Protect the leg from the metal plates behind a harness's muscle anchors. Each suit has six such places, 30 a year.

The plate is 56 × 64 mm with 12 mm corner radii and a flat back with a window in it. At some places it rests on the leg directly, at others through two layers of cloth. Above the knee there are about 6.5 mm between plate and leg.

In use the plate tips with a moment of about 5 N m, and 21 N m at worst, so its edges press hardest. Some of the plates also slide along the leg over stretch leggings. The two on the thighs that do so take the part with them. The two on the shins slide over the cloth, 62 mm up and 34 mm down from where they sit in standing, while the part stays fixed under the cloth, its middle 30 mm above that of the standing plate; they carry the muscle's pull only at the top of that travel. The part must stay in place and gets damp with sweat.

A tipping plate presses with its edge, so the pad has to reach past the edge all round. At four of the six places it is 66 × 74 mm, 5 mm beyond a centred plate on every side. Its 17 mm corner radius is the plate's 12 mm plus that overhang, so the margin stays even round the corners.

At the two shins a 74 mm pad falls short. Under pull the plate's middle is 62 - 30 = 32 mm above that pad's, so its upper edge stands 32 - 5 = 27 mm past the pad and presses on the leg without foam. These two pads are therefore 66 × 106 mm, with the added 32 mm at the top, and reach 5 mm past the plate's upper edge. Their lower ends stay where a 74 mm pad has them, so the harness's designer is asked to fix the long pads with their middles 30 + 16 = 46 mm above the standing plate's. Their top 12 mm stand out above the cloth's edge, because the pulled plate comes past it too.

The space above the knee leaves room for a thickness of 5 mm. The pad has no window: it covers the opening in the plate as well, so the inner edges do not mark the skin.

Foam neoprene is soft, bears damp and takes glue. Bare foam would grip the leggings, so the sheet is bought with nylon jersey on both faces, 5 mm thick in all. The pad is cut flat from sheet with a knife round a template, one for each size, and needs no die. It must not be laser-cut: neoprene contains chlorine, and the beam would set free hydrogen chloride, which harms lungs and machine. It is symmetrical, so it fits either leg and either way up.

The part in build123d (millimetres):

```python
"""Anchor pad in two sizes: result serves four of the six places, and shin_pad the two shins."""

from build123d import *

PAD, PAD_T, PAD_R = (66, 74), 5, 17  # overhangs a centred plate all round
SHIN_PAD = (66, 106)  # 32 longer at the top, to where the muscle pulls the shin's plate

def make_anchor_pad(size):
    with BuildPart() as pad:
        with BuildSketch():
            RectangleRounded(*size, PAD_R)
        extrude(amount=PAD_T)
    return pad.part


shin_pad = make_anchor_pad(SHIN_PAD)
result = make_anchor_pad(PAD)
```
